This part receives an MPO-12 fibre plug in the nose of an optical module. Measure in mm from its flange's front face, on the port's axis, with x pointing into the module. The plug needs a bore of 9.7 x 5.05 with a keyway 2.6 x 0.8 in its roof. It is caught at x -8.5 by its ridge, 9.54 wide, over a neck of 8.44, and its spring then pulls on the catch with up to 11.8 N. The plug's sleeve closes over the catch's hooks, 11.3 across their backs, and keeps them from spreading. A fixed ferrule, 6.4 x 2.5, passes through from behind to x -0.2; its shoulder, 7 x 3, must rest at x 5.8. The housing holds a flange up to 14.3 wide in a groove from x -0.15 to 1.55, in a room 9.3 high (z -5.15 to 4.15) that is 13.1 wide toward its mouth at x -10.7. These lengths and widths are at z -4.15; from there to the roof the walls of groove and room lean in by 1°. Expect 0 to 70 °C and 100,000 a year.

Guiding, catching and seating in one piece suits injection moulding. PBT with 30% glass is stiff and strong enough for slender hooks, in a flame-retardant grade.

Everything is pulled along the port. Two blades of the core pass through windows in the flange and form the hooks' inner sides, so no side slides are needed.

The hooks leave a gap of 8.5, so a 9.54 ridge spreads each by 0.52. At an estimated 10 N/mm that takes 5.2 N. The root is 1.3 thick and 2.2 high: 5.2 x 8.9 / (2.2 x 1.3² / 6) = 75 MPa, which this material bears. Beyond it the arms taper, to spread the bending.

The flange is 1.2 thick and 13.8 wide and takes the plug's pull into the housing's groove. Its aperture gives the ferrule 0.15 of play, and two seats behind it stop the shoulder at 5.8. The bore has a funnel 1.5 deep at its mouth.

The model, in CadQuery:

```python
"""MPO receptacle. Origin: on the port's axis, in the flange's front face."""

import math

import cadquery as cq

FRONT = -83.5
NOSE_FLOOR = 1.6
NOSE_ROOF = 10.9
PORT_HALF = 6.55
FLANGE_HALF = 6.9
PORT_Z, FERRULE_X, CATCH = 6.75, -73, 8.3
BORE, KEYWAY, HOOK_GAP, HOOK_HEIGHT, HOOK_LENGTH = (9.7, 5.05), (2.6, 0.8), 8.5, 2.2, 10.1
MT = (8, 6.4, 2.5)
MT_SHOULDER = (2, 7, 3)
FLANGE_X = FERRULE_X + 0.2
FLANGE = 1.2
APERTURE_PLAY, GUIDE_LENGTH, GUIDE_WALL, FUNNEL = 0.15, 6.9, 1, 1.5
HOOK_BACK = (6.25, 5.65, 5.42)  # at the root, under the plug's sleeve and at the tip: 10 N/mm
PORT_LOW, PORT_HIGH = NOSE_FLOOR + 0.1 - PORT_Z, NOSE_ROOF - 0.1 - PORT_Z
KEEPER_X = FERRULE_X + MT[0]
HOOK_WINDOW_Y = 4.1
PORT_DRAFT = 0.6


def span(y0, y1, z0, z1, x=0):
    """A rectangle between these edges, across the port's axis at x."""
    return (
        cq.Workplane("YZ", origin=(x, 0, 0))
        .center((y0 + y1) / 2, (z0 + z1) / 2)
        .rect(abs(y1 - y0), abs(z1 - z0))
    )


catch = FERRULE_X - CATCH - FLANGE_X
side, high, key = BORE[0] / 2, BORE[1] / 2, KEYWAY[0] / 2

# the hook, with slopes to go on and come off
hook_profile = (
    cq.Workplane("XY")
    .polyline([
        (0, side + 0.1),
        (catch + 0.3, side),
        (catch - 0.2, HOOK_GAP / 2),
        (catch - 0.6, HOOK_GAP / 2),
        (-HOOK_LENGTH, side + 0.2),
        (-HOOK_LENGTH, HOOK_BACK[2]),
        (0.5 - HOOK_LENGTH, HOOK_BACK[1]),
        (catch + 0.3, HOOK_BACK[1]),
        (0, HOOK_BACK[0]),
    ])
    .close()
    .extrude(HOOK_HEIGHT, both=True)
)
hook = (
    span(HOOK_WINDOW_Y, HOOK_BACK[0], -HOOK_HEIGHT / 2, HOOK_HEIGHT / 2)
    .extrude(-HOOK_LENGTH, taper=PORT_DRAFT)
    .intersect(hook_profile)
)

aperture_y, aperture_z = (MT[1] + APERTURE_PLAY) / 2, (MT[2] + APERTURE_PLAY) / 2
port = (
    span(-FLANGE_HALF, FLANGE_HALF, PORT_LOW, PORT_HIGH)
    .extrude(FLANGE)
    .cut(span(-aperture_y, aperture_y, -aperture_z, aperture_z).extrude(FLANGE))
)
for way in (-1, 1):
    port = port.cut(
        span(way * HOOK_WINDOW_Y, way * (side + 0.1), -HOOK_HEIGHT / 2, HOOK_HEIGHT / 2).extrude(FLANGE)
    )
port = port.union(hook).union(hook.mirror("XZ"))

# feet that make up for the groove's draft
for way in (-1, 1):
    port = port.union(span(way * (FLANGE_HALF - 1), way * FLANGE_HALF, -3.6, -2.4).extrude(-0.12))

sill = span(0.2 - PORT_HALF, PORT_HALF - 0.2, PORT_LOW, -3.9).extrude(
    FRONT + 0.1 - FLANGE_X, taper=PORT_DRAFT
)
port = port.union(sill)

# the plug's bore: a roof with the keyway, side walls slotted for the hooks, and ribs on the sill
slot = (HOOK_HEIGHT + 1.2) / 2
flare = GUIDE_LENGTH * math.tan(math.radians(PORT_DRAFT))
guides = span(-side - GUIDE_WALL, side + GUIDE_WALL, slot, PORT_HIGH).extrude(
    -GUIDE_LENGTH, taper=PORT_DRAFT
)
for half, top in ((side, high), (key, high + KEYWAY[1])):
    guides = guides.cut(
        span(-half - flare, half + flare, 0, top + flare, x=-GUIDE_LENGTH).extrude(
            GUIDE_LENGTH, taper=PORT_DRAFT
        )
    )
for way in (-1, 1):
    guides = guides.union(
        span(way * side, way * (side + GUIDE_WALL), -4.3, -slot).extrude(-GUIDE_LENGTH, taper=PORT_DRAFT)
    )
for y in (-2.9, 0, 2.9):
    guides = guides.union(
        span(y - 0.5, y + 0.5, -4.3, -high).extrude(-GUIDE_LENGTH, taper=PORT_DRAFT)
    )
for inner, mouth in (
    ((side, -high, high), (side + 0.6, -3.9, high + 1.1)),
    ((key, 0, high + KEYWAY[1]), (key + 0.7, 0, high + 1.15)),
):
    funnel = (
        cq.Workplane("YZ", origin=(-GUIDE_LENGTH, 0, 0))
        .moveTo(0, (mouth[1] + mouth[2]) / 2)
        .rect(2 * mouth[0], mouth[2] - mouth[1])
        .workplane(offset=FUNNEL)
        .moveTo(0, (inner[1] + inner[2]) / 2)
        .rect(2 * inner[0], inner[2] - inner[1])
        .loft()
    )
    guides = guides.cut(funnel)
port = port.union(guides)

# for the ferrule's shoulder
for way in (-1, 1):
    seat = span(
        -MT_SHOULDER[1] / 2, MT_SHOULDER[1] / 2, way * aperture_z, way * 2.3, x=FLANGE
    ).extrude(KEEPER_X - MT_SHOULDER[0] - FLANGE_X - FLANGE, taper=PORT_DRAFT)
    port = port.union(seat)

result = port
```
